Needed: a cover for the place where a 6 mm signal lead leaves a servo motor's rear housing sideways. Zero is the middle of the flat seat, x toward the exit, y to the motor's rear, z up.
- Threads in the housing: M2.5 at (-7.5, -4.8) and (8, 5.2), for 12 mm screws with 5 mm heads on washers.
- Window with the cores: 8 x 11 mm, centred at (0, -0.5).
- Rubber gasket: 1 mm thick, to be squeezed to 0.8.
- Rubber bush: from x = 14 to 7.5, rounded at 4.2 radius about the lead's axis at y = -2, z = 4.8, and straight down to the seat.
- Ferrule on the lead behind the bush: 7.4 across, 3.2 long. It must hold against a 50 N pull.
- The housing ends at y = 9.2; height is limited to 19.
- Dust and splashes. Yearly need: 100,000.

Little length is free behind the seat, so the block is only 16 mm long and 22 wide. Bush, rib and ferrule need about 11 mm in a row before the cores turn down into the window. A nose 11 mm wide therefore carries the bush 3 mm past the side wall, and the rest of the block stays narrow.

The two screws stand at opposite corners, beside the lead's path. Their heads sit in notches open to the corners, and short feet under the block limit the gasket to 0.8 mm.

The opening is 0.3 mm tighter than the bush all round. At the bush's inner end, a 1.8 mm rib grips the rubber with one half and narrows to 6.2 mm with the other, which stops the 7.4 mm ferrule.

Glass-filled PBT is stiff enough for 1.5 mm walls. The hollow opens toward the seat and the notches open upward, so a straight-pull mould makes it, parting at the rim.

CAD program (CadQuery, mm):

```python
"""Encoder block."""

from math import radians, tan
import cadquery as cq

CLEAR = {2: 2.4, 2.5: 2.9, 3: 3.4}
GASKET_GAP = 0.8
BLOCK_W = 22
BLOCK_L = 16
BLOCK_H = 11.5
BLOCK_WALL = 1.5
BLOCK_DRAFT = 2
BLOCK_SCREWS, BLOCK_LEDGE, BLOCK_NOTCH_R, NOSE_L, NOSE_W = [(-7.5, -4.8), (8, 5.2)], 8, 2.9, 3, 11
SIGNAL_D, SIGNAL_Y, SIGNAL_H, SIGNAL_BUSH_R, SIGNAL_BUSH_L = 6, -2, 4.8, 4.2, 6.5
COLUMN_D = 5.2
SQUEEZE = 0.3
RIB_T = 1.8
FERRULE_PLAY = 0.1


def slope(length, angle):
    return length * tan(radians(angle))


def level(z):
    return cq.Workplane("XY", origin=(0, 0, z))


def rounded_rect(width, length, r, centres=((0, 0),)):
    return cq.Sketch().push(centres).rect(width, length).reset().vertices().fillet(r)


def corner_notches(r):
    """Room for the screws' heads, each open toward the corner that lies beyond it."""
    centres = [
        (x + (10 - r) * (1 if x > 0 else -1), y + (10 - r) * (1 if y > 0 else -1))
        for x, y in BLOCK_SCREWS
    ]
    return rounded_rect(20, 20, r, centres)


def arch(face, r, height):
    """The outline of a lead's bush: round about the lead, straight down to the seat."""
    foot = r + slope(height, 2)
    return (
        cq.Workplane(face)
        .moveTo(-foot, 0)
        .lineTo(foot, 0)
        .lineTo(r, height)
        .threePointArc((0, height + r), (-r, height))
        .close()
    )


SIGNAL_FACE = cq.Plane(origin=(BLOCK_W / 2 + NOSE_L, SIGNAL_Y, 0), xDir=(0, -1, 0), normal=(-1, 0, 0))


def bush_arch(face, r, height, length, lead):
    """The way through wall and rib: tight on the bush, and behind it only as wide as the lead."""
    bush_way = arch(face, r - SQUEEZE, height).extrude(length)
    lead_way = arch(face, lead / 2 + FERRULE_PLAY, height).extrude(length + RIB_T)
    return bush_way.union(lead_way)


def block_arch():
    return bush_arch(SIGNAL_FACE, SIGNAL_BUSH_R, SIGNAL_H, SIGNAL_BUSH_L, SIGNAL_D)


def block_room():
    """The hollow of the encoder block, less the rib that grips the bush and the screws' columns"""
    ledge, roof = GASKET_GAP + BLOCK_LEDGE, GASKET_GAP + BLOCK_H - BLOCK_WALL
    room = (
        level(GASKET_GAP)
        .placeSketch(rounded_rect(BLOCK_W - 2 * BLOCK_WALL, BLOCK_L - 2 * BLOCK_WALL, 1))
        .extrude(BLOCK_H - BLOCK_WALL, taper=BLOCK_DRAFT)
        .faces(">Z")
        .edges()
        .fillet(0.45)
    )
    rib = (
        level(GASKET_GAP)
        .moveTo(BLOCK_W / 2 + NOSE_L - SIGNAL_BUSH_L, 0)
        .rect(RIB_T, BLOCK_L)
        .extrude(BLOCK_H, taper=-0.6)
    )
    head_walls = (
        level(ledge - BLOCK_WALL)
        .placeSketch(corner_notches(BLOCK_NOTCH_R + BLOCK_WALL - 0.2))
        .extrude(roof - ledge + BLOCK_WALL, taper=-BLOCK_DRAFT)
    )
    columns = (
        level(GASKET_GAP)
        .placeSketch(corner_notches(COLUMN_D / 2))
        .extrude(BLOCK_LEDGE, taper=-1)
    )
    return room.cut(rib).cut(head_walls).cut(columns)


ledge = GASKET_GAP + BLOCK_LEDGE
nose = (
    level(GASKET_GAP)
    .placeSketch(rounded_rect(2 * NOSE_L, NOSE_W, 0.8, [(BLOCK_W / 2, SIGNAL_Y)]))
    .extrude(BLOCK_H - 0.6, taper=1)
    .faces(">Z")
    .edges()
    .chamfer(0.55)
)
head_notches = (
    level(ledge)
    .placeSketch(corner_notches(BLOCK_NOTCH_R))
    .extrude(BLOCK_H - BLOCK_LEDGE, taper=-BLOCK_DRAFT)
)
feet = level(0).pushPoints(BLOCK_SCREWS).circle(COLUMN_D / 2 - 0.5).extrude(GASKET_GAP)
screw_holes = level(0).pushPoints(BLOCK_SCREWS).circle(CLEAR[2.5] / 2 - 0.1).extrude(ledge)

part = (
    level(GASKET_GAP)
    .placeSketch(rounded_rect(BLOCK_W, BLOCK_L, 1.5))
    .extrude(BLOCK_H, taper=BLOCK_DRAFT)
    .faces(">Z")
    .edges()
    .fillet(0.8)
    .union(nose)
    .cut(head_notches)
    .union(feet)
    .cut(screw_holes)
    .cut(block_room())
    .cut(block_arch())
)

result = part
```
